A vacuum gripper hangs 88 mm below a robot's tool flange, and this part joins the two. The flange follows ISO 9409-1-50-4-M6: a 31.5 mm recess 5 mm deep, four M6 threads on a 50 mm circle and one 6 mm dowel hole on the same circle. The gripper's 6 mm lid, of 5052-H32 aluminium, has a 10 mm centre hole, two 6 mm dowel holes on a 24 mm circle and four M5 holes on a 22 mm circle, screwed from below. A cover with a 38 mm opening surrounds the lowest 40 mm. The wrist can twist it with 105 Nm, and a 20 kg load held level, with the gripper's own weight, bends it with about 35 Nm. Every gram counts against payload. Quantity: 300 a year.

Light and round means a turned post in 6061-T6. The shank is 36 mm, to pass the 38 mm opening, and flares to 63 mm at the flange.

A 24 mm bore, 70 mm deep from the top, removes metal that does little. The remaining tube sees 14 MPa from 105 Nm of twist and about 10 MPa from bending. The bore stops 22 mm above the lower face, because threads and dowels need solid metal there.

Screws that small shouldn't carry the twist, so two 6 mm dowels do: 105 / 0.024 = 4.4 kN each. Set 11 mm deep, 9.8 mm without the chamfer at their end, they press on the post with 74 MPa. Only 5 mm of each stands in the lid, 3.8 mm without the chamfer, and the lid sees 192 MPa. In tension 5052-H32 may begin to yield at 160 MPa, but the wall of a hole bears about 1.4 times that, 220 MPa, so the lid holds with little to spare. The four M5 threads between them only clamp, and a 9.9 mm nose finds the lid's centre hole.

At the top a 31.46 mm pilot enters the recess. The M6 heads sit in 11 mm counterbores cut up through the flare, under 8 mm of flange, where a hex key reaches them from below.

CAD program (FreeCAD, mm):

```python
"""Gripper post."""

import math
import FreeCAD as App
import Part
from FreeCAD import Vector

PITCHES = {3: 0.5, 4: 0.7, 5: 0.8, 6: 1, 8: 1.25, 10: 1.5, 12: 1.75, 16: 2, 20: 1.5}
CLEAR = {3: 3.4, 4: 4.5, 5: 5.5, 6: 6.6, 8: 9, 12: 13.5}
LENGTHS = (6, 8, 10, 12, 16, 20, 25, 30, 35, 40, 45, 50, 55, 60, 65, 70, 80, 90, 100)
SLIP = 0.04
CLOSE = 0.02
LEAD = -0.5  # a negative corner size is a chamfer


def screw_for(d, grip, hold=1.5):
    """The shortest stock screw that passes grip and holds by hold x d."""
    return d, next(n for n in LENGTHS if n >= grip + hold * d), grip


def tapped(pcd, count, start, z, screw, way=1):
    """Blind holes for that screw, with the tap's run-out and room under it."""
    d, length, grip = screw
    thread = math.ceil(length - grip + 1.5 * PITCHES[d])
    return pcd, count, start, z, d, thread + math.ceil(2 * PITCHES[d]), thread, way


TOOL_PILOT, TOOL_RECESS = (63, 4), (31.5, 5)  # ISO 9409-1-50-4-M6
POST_SCREW = screw_for(6, 8, 1.3)
POST_GRIP = POST_SCREW[2]
TOOL_HOLES = (50, 4, 45)  # pcd, count, start
TOOL_DOWEL = (50, 1, 0)
POST_HOLES = (*TOOL_HOLES, 0, CLEAR[POST_SCREW[0]], POST_GRIP)
POST_DOWEL = (*TOOL_DOWEL, 0, 6 - SLIP / 2, 8)
POST_SEATS = (*TOOL_HOLES, -POST_GRIP - 32, 11, 32, 0, -1)
POST_H = 88
FUNNEL_H = 40
SHANK_D = 36
LID_T = 6
POST_BORE = (24, 70)  # it saves weight at the end of the arm
SHANK_PILOT, SHANK_PIN, SHANK_WASHER = (10, 4), (6, 16, 5), (5.3, 10, 1)
SHANK_SCREW = screw_for(5, LID_T + SHANK_WASHER[2])
SHANK_HOLES = tapped(22, 4, 45, -POST_H, SHANK_SCREW, -1)
SHANK_DOWELS = (24, 2, 0, -POST_H, SHANK_PIN[0] - CLOSE, SHANK_PIN[1] - SHANK_PIN[2], 0, -1)


def outline(points):
    """A closed face through (radius, z, corner): a positive corner is a radius, a negative one a chamfer."""
    path = []
    for before, here, after in zip([points[-1], *points], points, [*points[1:], points[0]]):
        p, size = Vector(0, here[0], here[1]), here[2] if len(here) > 2 else 0
        if not size:
            path.append((p, None, p))
            continue
        a = (Vector(0, before[0], before[1]) - p).normalize()
        b = (Vector(0, after[0], after[1]) - p).normalize()
        half = a.getAngle(b) / 2
        back = size / math.tan(half) if size > 0 else -size
        middle = p + (a + b).normalize() * (size / math.sin(half) - size) if size > 0 else None
        path.append((p + a * back, middle, p + b * back))

    edges = []
    last = path[-1][2]
    for start, middle, end in path:
        edges.append(Part.LineSegment(last, start).toShape())
        if middle is not None:
            edges.append(Part.Arc(start, middle, end).toShape())
        elif start is not end:
            edges.append(Part.LineSegment(start, end).toShape())
        last = end
    return Part.Face(Part.Wire(edges))


def turned(points):
    """Revolves (radius, z, corner) about z."""
    return outline(points).revolve(Vector(0, 0, 0), Vector(0, 0, 1), 360)


def drill_circle(shape, pcd, count, start, z, d, depth, thread=0, way=1):
    """Holes that run down from z, or up if way is negative; a tapped one is plain at its major diameter."""
    along = Vector(0, 0, -way)
    for k in range(count):
        angle = math.radians(start + 360 * k / count)
        place = Vector(pcd / 2 * math.cos(angle), pcd / 2 * math.sin(angle), z)
        shape = shape.cut(Part.makeCylinder(d / 2, thread or depth, place, along))
        if 0 < thread < depth:
            shape = shape.cut(Part.makeCylinder((d - PITCHES[d]) / 2, depth, place, along))
    return shape


def make_gripper_post():
    pilot = (TOOL_RECESS[0] - SLIP) / 2
    nose, tip = (SHANK_PILOT[0] - 0.1) / 2, -POST_H - SHANK_PILOT[1]
    bore, top = POST_BORE[0] / 2, TOOL_RECESS[1] - 1
    floor = top - POST_BORE[1]
    post = turned([
        (0, floor),
        (bore, floor),
        (bore, top, LEAD),
        (pilot, top, LEAD),
        (pilot, 0),
        (TOOL_PILOT[0] / 2, 0, LEAD),
        (TOOL_PILOT[0] / 2, -POST_GRIP - 2),
        (SHANK_D / 2, -FUNNEL_H, 20),
        (SHANK_D / 2, -POST_H, LEAD),
        (nose, -POST_H),
        (nose, tip, LEAD),
        (0, tip),
    ])
    for holes in (POST_HOLES, POST_SEATS, POST_DOWEL, SHANK_HOLES, SHANK_DOWELS):
        post = drill_circle(post, *holes)
    return post


result = make_gripper_post()
Part.show(result)
```
